Two of these stays, 63 mm either side of the centre line, carry the operator's handle on a glass lifter's control box; 600 are needed a year. Take v up the box's slope and n out of its face, from the face's centre. The handle is a 27 mm tube whose cross part runs at v -192, n 18. The box's lower wall, 3 mm sheet, has its outside at v -140.5, its back lies at n -100, and a removable faceplate fills n -2 to 0. The supporting arm's underside leaves the back at v -80 and passes (-33, -143). It is 3 mm sheet there, which starts 9 mm from the back and is welded to the arm's 8 mm sides, 15 mm outside the stays. A 300 N push at the handle's end puts 680 N and up to 89 N·m on the nearer stay.

The box wall is only 3 mm sheet, and a handle fixed to it alone would bend it. Each stay therefore runs down the wall, under the box and on to the arm, where 55 mm of its 64 mm edge lies on the sheet for welding.

It is a flat 8 mm S235 plate, laser cut, with no bend. Beside the wall it is 67 mm wide: 89 N·m on 8 x 67² / 6 = 6.0 cm³ is 15 MPa. It is weakest under the box, between the box's lower corner and the stay's underside. With a bottom edge level with the box's back, at n -100, only 13 mm of plate would be left there, and 89 N·m on 8 x 13² / 6 = 0.23 cm³ would be about 390 MPa, far over S235's yield of 235. From v -208 to -185 the bottom edge therefore lies at n -120, which leaves 27 mm: 89 N·m on 8 x 27² / 6 = 0.97 cm³ is 92 MPa.

The top has a 27 mm round seat, 5.5 mm deep, so the handle locates itself for welding. The inner edge stops at n -3, just under the faceplate, and slopes away from there, so the plate still lifts off. The lower outside corner at v -208 and the hollow one at v -185 are rounded to 10 mm.

CAD program (build123d, mm):

```python
"""Handle stay. The sketch's x is v and its y is n; the plate's thickness runs along z.

In the functions u runs across the box from its centre line, and y and z are the arm's own axes, level and upright.
"""

from math import cos, radians, sin, sqrt
from build123d import *

ARM_H = 60
PLATE_T = 8
CONSOLE_Y, CONSOLE_Z, CONSOLE_SLOPE = -661, 68, 42
CONSOLE_L = 284
CONSOLE_DEEP = 100
CONSOLE_END_R = 1200
FACE_T = 2
HANDLE_D = 27
HANDLE_V0 = -192
HANDLE_N = 18
STAY_U, STAY_V, STAY_TOP, STAY_R = 63, -208, 10, 10
STAY_HEEL_V, STAY_TAIL_Y = -185, -590  # the stays run on under the console to the arm
STAY_HEEL_N = -120  # leaves 27 mm of plate under the console's lower corner


def end_v(u, inset=0):
    """The console's curved end at u."""
    return CONSOLE_L / 2 - CONSOLE_END_R + sqrt((CONSOLE_END_R - inset) ** 2 - u * u)


def arm_end_y(z):
    """Where the arm meets the console's sloping back."""
    a = radians(CONSOLE_SLOPE)
    return CONSOLE_Y + (CONSOLE_DEEP + (z - CONSOLE_Z) * cos(a)) / sin(a)


def on_slope(y, z):
    """A place on the arm as the console's v and n."""
    a = radians(CONSOLE_SLOPE)
    return ((y - CONSOLE_Y) * cos(a) + (z - CONSOLE_Z) * sin(a), (z - CONSOLE_Z) * cos(a) - (y - CONSOLE_Y) * sin(a))


root = -end_v(STAY_U - PLATE_T / 2)
tail = [on_slope(y, z) for y, z in ((STAY_TAIL_Y, -ARM_H - 5), (STAY_TAIL_Y, -ARM_H), (arm_end_y(-ARM_H), -ARM_H))]
with BuildPart() as stay:
    with BuildSketch() as outline:
        Polygon((STAY_V, STAY_HEEL_N), (STAY_HEEL_V, STAY_HEEL_N), *tail, (root, -CONSOLE_DEEP), (root, -FACE_T - 1),
                (HANDLE_V0 + HANDLE_D / 2 + 4, STAY_TOP), (STAY_V, STAY_TOP), align=None)
        fillet(outline.vertices().sort_by_distance((STAY_HEEL_V, STAY_HEEL_N))[0], STAY_R)
        fillet(outline.vertices().sort_by_distance((STAY_V, STAY_HEEL_N))[0], STAY_R)
        with Locations((HANDLE_V0, HANDLE_N)):
            Circle(HANDLE_D / 2, mode=Mode.SUBTRACT)
    extrude(amount=PLATE_T)

result = stay.part
```
